Electronics fill the top of a vehicle's body, under a deck that lifts and turns. They need a lid that comes off for service.

Heights from the floor, positions from the vehicle's centre (x across, y forward), in mm.
- Body: 630 x 940, corner radius 145, top edge at 280, with a 1.5 thick band outside it.
- Eight supports at height 283.4 with M5 threads: (±285, ±300) and (±157, ±440).
- The deck's underside comes down to 296.7 and turns there; an overrun takes it 2 lower.
- A six-sided wall rises through the middle. Five flats lie 197 from the axis, and a nose of radius 37.6 is centred 198 forward. Keep at least 5 clear of it. Screw heads and a sensor's flag on its flats stand out up to 3.2, and rise through the lid with it. Only the vane at the flag's foot stands out further, by 28; it rises to 279 at most, and must stay free under the lid.
- Bumpers stand 18 outside the body; stay inside them.
- Spilled drinks must not run into the middle.
- 300 a year, with a small tooling budget.

At 300 a year a lid of nearly a metre suits vacuum forming: one raised tool, then a router for the opening and holes. ABS of 3.6 mm forms well and is light to lift off. The lid is a closed ring round the rising wall, so the deck has to come off before it.

The flat top is at 290 mm, 6.7 mm under the deck. A button-head M5 screw standing on it would take 2.75 mm of that, so each screw sits in a dimple 3 mm deep. The dimples' undersides rest on the supports at 283.4 mm.

The rim reaches 7 mm outside the body and down to 276 mm, overlapping the body's top edge by 4 mm. It leans slightly so that the sheet releases from the tool. A sloping shoulder joins it to the top.

The opening follows the rising wall at 6 mm, which leaves 2.8 mm beside the flag and its screw heads. Round it runs a collar 2.5 mm high with a 20° slope, which turns spills outward and still leaves 4.2 mm under the deck, or 2.2 mm in an overrun.

The part in build123d (millimetres):

```python
"""Upper cover."""

from collections import namedtuple
from math import cos, radians, sin, tan
from build123d import *

X, Y, Z = Vector(1, 0, 0), Vector(0, 1, 0), Vector(0, 0, 1)  # right, forward, up


def polar(r, angle, about=(0, 0)):
    return about[0] + r * cos(radians(angle)), about[1] + r * sin(radians(angle))


def circle_of(d, count, start=0, about=(0, 0)):
    return [polar(d / 2, start + k * 360 / count, about) for k in range(count)]


def fourfold(x, y):
    return [(x, y), (-x, y), (-x, -y), (x, -y)]


T_SKIN = 1.52
PITCH = {3: 0.5, 4: 0.7, 5: 0.8, 6: 1, 8: 1.25, 10: 1.5}
CLEAR = {3: 3.4, 4: 4.5, 5: 5.5, 6: 6.6, 8: 9, 10: 11}
BODY_W, BODY_L, BODY_R = 630, 940, 145
SIDE_X, END_Y = BODY_W / 2, BODY_L / 2
CORNER_X, CORNER_Y = SIDE_X - BODY_R, END_Y - BODY_R
SEAM_Y = 300
END_POST_X = 157
COVER_OUT, COVER_Z, COVER_SHOULDER_Z, COVER_TOP, COVER_T = 7, 276, 284, 290, 3.6
COVER_SHOULDER, COVER_SCREW_IN = 14, 30
COLLAR_H, COLLAR_W, COLLAR_SLOPE, DIMPLE_D, DIMPLE = 2.5, 10, 20, 16, 3  # a collar round the cover's opening, dimples for its screws
Z_POST = COVER_TOP - DIMPLE - COVER_T
MODULE = 2
HOLLOW_TEETH = 132
SCREW_TEETH = 52
STATION_R = MODULE * (HOLLOW_TEETH + SCREW_TEETH) / 2
CARRIAGE_LOBE = 36
CARRIAGE_NOSE_Y = 198
SKIRT_PLAY = 0.1
SKIRT_GAP = 6
CARRIAGE_GAP = SKIRT_PLAY + T_SKIN + SKIRT_GAP
Holes = namedtuple("Holes", "kind spots along d depth blind")  # kind: plain, tapped, reamed or sunk (for a countersunk screw of size d)


def level(z, spots):
    return [(x, y, z) for x, y in spots]


def down(kind, z, spots, d, depth, blind=False):
    return Holes(kind, level(z, spots), -Z, d, depth, blind)


def sink_d(d):
    return 2.24 * d + 0.2  # ISO 10642 head, just under flush


def pilot_depth(holes):
    """How deep a blind hole is drilled at its full diameter."""
    return holes.depth + (3 * PITCH[holes.d] if holes.kind == "tapped" else 1 if holes.kind == "reamed" else 0)


def hole_shape(holes):
    """One hole, from the origin along +z."""
    r = (CLEAR[holes.d] if holes.kind == "sunk" else holes.d) / 2
    side = [(r, 0), (r, holes.depth)]
    if holes.kind == "sunk":
        side[:1] = [(sink_d(holes.d) / 2, 0), (r, sink_d(holes.d) / 2 - r)]
    tip = holes.depth
    if holes.blind:
        core = r - {"tapped": PITCH.get(holes.d, 0) / 2, "reamed": 0.1}.get(holes.kind, 0)
        side += [(core, holes.depth), (core, pilot_depth(holes))] if core < r else []
        tip = pilot_depth(holes) + core / tan(radians(59))
    return Solid.revolve(Face(Wire.make_polygon([(x, 0, z) for x, z in [(0, 0), *side, (0, tip)]])), 360, Axis.Z)


def drill(*groups):
    """Takes groups of holes out of the part that is being built."""
    add([Plane(spot, z_dir=holes.along).location * hole_shape(holes) for holes in groups for spot in holes.spots], mode=Mode.SUBTRACT)


def outline(corners, plane=Plane.XY):
    """A sketch through corners (x, y) or (x, y, radius)."""
    with BuildSketch() as flat:
        with BuildLine():
            Polyline([c[:2] for c in corners], close=True)
        make_face()
        for x, y, radius in (c for c in corners if len(c) == 3):
            fillet(flat.vertices().sort_by_distance((x, y, 0))[0], radius)
    face = flat.face()
    return Sketch([plane * (face if face.normal_at().Z > 0 else -face)])


def round_the_end(sketch, from_y):
    """A section (x: outside the shell, y: height) run along the side from from_y, round the corner and on to the middle of the front."""
    face = Plane.XZ * sketch.face()
    corner = Axis((CORNER_X, CORNER_Y, 0), Z)
    start = Pos(SIDE_X, CORNER_Y) * face
    return [Solid.extrude(start, Y * (from_y - CORNER_Y)), Solid.revolve(start, 90, corner), Solid.extrude(start.rotate(corner, 90), X * -CORNER_X)]


def carriage_plan(gap=0):
    """The outline of the lift's carriage, which the rising wall encloses: a hexagon with rounded corners, drawn out to a nose in front."""
    stations = circle_of(2 * STATION_R, 6)
    with BuildSketch() as plan:
        Polygon(*stations[:2], (0, CARRIAGE_NOSE_Y), *stations[2:], align=None)
        offset(amount=CARRIAGE_LOBE + gap)
    return plan.sketch


COVER_SCREWS = fourfold(SIDE_X - COVER_SCREW_IN, SEAM_Y) + fourfold(END_POST_X, END_Y - COVER_SCREW_IN)
COVER_IN = -COVER_SHOULDER - 4  # where the rim's section ends and the flat top begins


def cover_line(t):
    """The cover's section, t under its outer face: skirt with draft, sloping shoulder and top."""
    points = [Vector(COVER_OUT, COVER_Z), Vector(COVER_OUT - 0.5, COVER_SHOULDER_Z), Vector(COVER_OUT - COVER_SHOULDER, COVER_TOP), Vector(COVER_IN, COVER_TOP)]
    normals = [Z.cross((b - a).normalized()) for a, b in zip(points, points[1:])]
    moved = [p + (m + n) * (t / (1 + m.dot(n))) for p, m, n in zip(points, [normals[0], *normals], [*normals, normals[-1]])]
    return [(moved[0].X, COVER_Z), *[(p.X, p.Y, 8 - t) for p in moved[1:-1]], (moved[-1].X, moved[-1].Y)]


def cover_body(t, floor):
    """All that lies under the cover's outer face and t from it, down to floor; with the collar that turns spills away from the opening."""
    line, top, shift, run = cover_line(t), COVER_TOP - t, t * tan(radians(COLLAR_SLOPE / 2)), 1 / tan(radians(COLLAR_SLOPE))
    with BuildPart() as body:
        add(round_the_end(outline([*([(line[0][0] + 0.5, floor)] if floor < COVER_Z else []), *line, (COVER_IN, floor)]), 0))
        mirror(about=Plane.YZ)
        mirror(about=Plane.XZ)
        with BuildSketch(Plane.XY.offset(floor)):
            RectangleRounded(BODY_W + 2 * COVER_IN, BODY_L + 2 * COVER_IN, BODY_R + COVER_IN)
        extrude(amount=top - floor)
        loft([Pos(0, 0, top + rise) * carriage_plan(CARRIAGE_GAP + COLLAR_W + (COLLAR_H - rise) * run - shift) for rise in (0, COLLAR_H)], ruled=True)
        r = DIMPLE_D / 2 + shift
        dimple = Solid.revolve(outline([(0, -DIMPLE), (r, -DIMPLE, 4 + t), (r + (DIMPLE + 1) * run, 1), (0, 1)], Plane.XZ).face(), 360, Axis.Z)
        add([Pos(*spot, top) * dimple for spot in COVER_SCREWS], mode=Mode.SUBTRACT)
    return body.part


with BuildPart() as cover:
    add(cover_body(0, COVER_Z))
    add(cover_body(COVER_T, COVER_Z - 1), mode=Mode.SUBTRACT)
    extrude(Pos(0, 0, Z_POST) * carriage_plan(CARRIAGE_GAP), 3 * COVER_T, mode=Mode.SUBTRACT)  # the carriage rises through it
    drill(down("plain", COVER_TOP - DIMPLE, COVER_SCREWS, CLEAR[6], COVER_T))

result = cover.part
```
